Needed: 1,500 covers a year that close the motor end of a planetary gear case and hold the bearing of its input hub. z = 0 is the face towards the motor adapter, z = 16 the face towards the ring gear.

- Motor adapter: centring bore 47 mm, 3.5 deep, below z = 0.
- Ring gear: 60 mm outside, centring bore 47 mm, 2.5 deep, above z = 16.
- Four M3 screws pass right through on a 53 mm circle, 22.5 degrees past the diagonals.
- Ball bearing 42 mm outside, at z = 3 to 15, held both ways. The hub's 24 mm flange turns above it.
- A loose steel washer, 42.6 mm across and 0.5 thick, lies with its back at z = 17. It has a lug 4.6 mm wide that reaches 23 mm from the axis, and it must not turn. It takes a few newtons from a floating carrier.
- Torque 3.2 Nm, case up to 80 °C, water jets outside.

The bearing wants a shoulder on one side and a circlip on the other. The shoulder is a 37 mm bore at z = 15. The DIN 472 groove, 44.5 mm across, starts at z = 1.15, which would leave only 1.15 mm of metal beyond it. The spigot that centres the cover in the adapter stands 3 mm further out, so the edge becomes 4.15 mm, above the 3.8 the standard asks.

On the gear side a 46.99 mm spigot centres the cover in the ring. Its face is recessed 1 mm deep and 43 mm wide for the washer, and a 5 mm notch through the rim catches the lug.

It is turned from 6061-T6 bar, drilled and notched. The gear side is turned last, which also clears the burrs. It is then anodised with the bearing seat masked. The seat is 0.02 mm tight, a grip that fades near 60 °C, so the bearing also gets retaining compound.

The faces at z = 0 and z = 16 have no seal groove. Bare, they would let water jets in, so both are degreased and get anaerobic sealant at assembly.

The model, in build123d:

```python
"""Rear cover."""

from math import cos, radians, sin
from build123d import *

EDGE = 0.3  # usual chamfer
SLIP, SPIGOT_PLAY = 0.03, 0.01  # clearance of the spigots: in the motor adapter (H7/f7), and in the ring gear (H6/g6)
SEAT_GRIP = 0.02
IN_BEARING = IN_BORE, IN_OD, IN_W = 20, 42, 12  # 6004-2RS
IN_SEAT = IN_OD - SEAT_GRIP
IN_BORE_CLIP = dict(groove=44.5, t=1.75, back=4.1, lug=5.9, hole=2.5, gap=7.1)  # DIN 472 42 x 1.75
CLIP_PLAY = 0.1  # a groove is this much wider than its circlip
M3 = dict(d=3, pitch=0.5, clear=3.4, head=5.5, key=2.5, thread=7, drilled=9)  # ISO 4762
THRUST_RECESS = 1
LUG_REACH = 23
NOTCH_W = 5
BODY_D = 60
COVER_H = 16
SPIGOT_D = 47
SPIGOT_H = 2
SPIGOT_BORE = 43
SPIGOT = SPIGOT_D - SPIGOT_PLAY
SCREW_CIRCLE = 53
BOLT_ANGLES = range(45, 360, 90)
REAR_ANGLES = [corner + 22.5 for corner in BOLT_ANGLES]
COVER_BORE = 37
COVER_SEAT = 15
COVER_NOSE = 3
COVER_TOP, COVER_GROOVE = COVER_H + SPIGOT_H, COVER_SEAT - IN_W - IN_BORE_CLIP["t"] - CLIP_PLAY
UP = (Align.CENTER, Align.CENTER, Align.MIN)


def polar(radius, angle):
    return radius * cos(radians(angle)), radius * sin(radians(angle))


def on_circle(diameter, angles, z):
    return [(*polar(diameter / 2, angle), z) for angle in angles]


def half_section(*corners):
    """Sketch of a turned piece. A corner is (diameter, z) or (diameter, z, chamfer)."""
    with BuildSketch(Plane.XZ) as sketch:
        with BuildLine():
            Polyline([(d / 2, z) for d, z, *_ in corners], close=True)
        make_face()
        for d, z, size in (corner for corner in corners if len(corner) == 3):
            chamfer(sketch.vertices().sort_by_distance((d / 2, z, 0))[0], size)
    return sketch.sketch


def groove(seat_d, z, clip):
    """Corners of a circlip's groove, from z upward."""
    top = z + clip["t"] + CLIP_PLAY
    return (seat_d, z), (clip["groove"], z), (clip["groove"], top), (seat_d, top)


floor = COVER_TOP - THRUST_RECESS
with BuildPart() as cover:
    revolve(half_section(
        (IN_SEAT, -COVER_NOSE, EDGE), *groove(IN_SEAT, COVER_GROOVE, IN_BORE_CLIP), (IN_SEAT, COVER_SEAT),
        (COVER_BORE, COVER_SEAT), (COVER_BORE, floor), (SPIGOT_BORE, floor), (SPIGOT_BORE, COVER_TOP),
        (SPIGOT, COVER_TOP, EDGE), (SPIGOT, COVER_H), (BODY_D, COVER_H, EDGE),
        (BODY_D, 0, EDGE), (SPIGOT_D - SLIP, 0), (SPIGOT_D - SLIP, -COVER_NOSE, EDGE)))
    with Locations((LUG_REACH, 0, floor)):
        Box(NOTCH_W, NOTCH_W, THRUST_RECESS, align=UP, mode=Mode.SUBTRACT)
    with Locations(on_circle(SCREW_CIRCLE, REAR_ANGLES, COVER_H)):
        Hole(M3["clear"] / 2)

result = cover.part
```
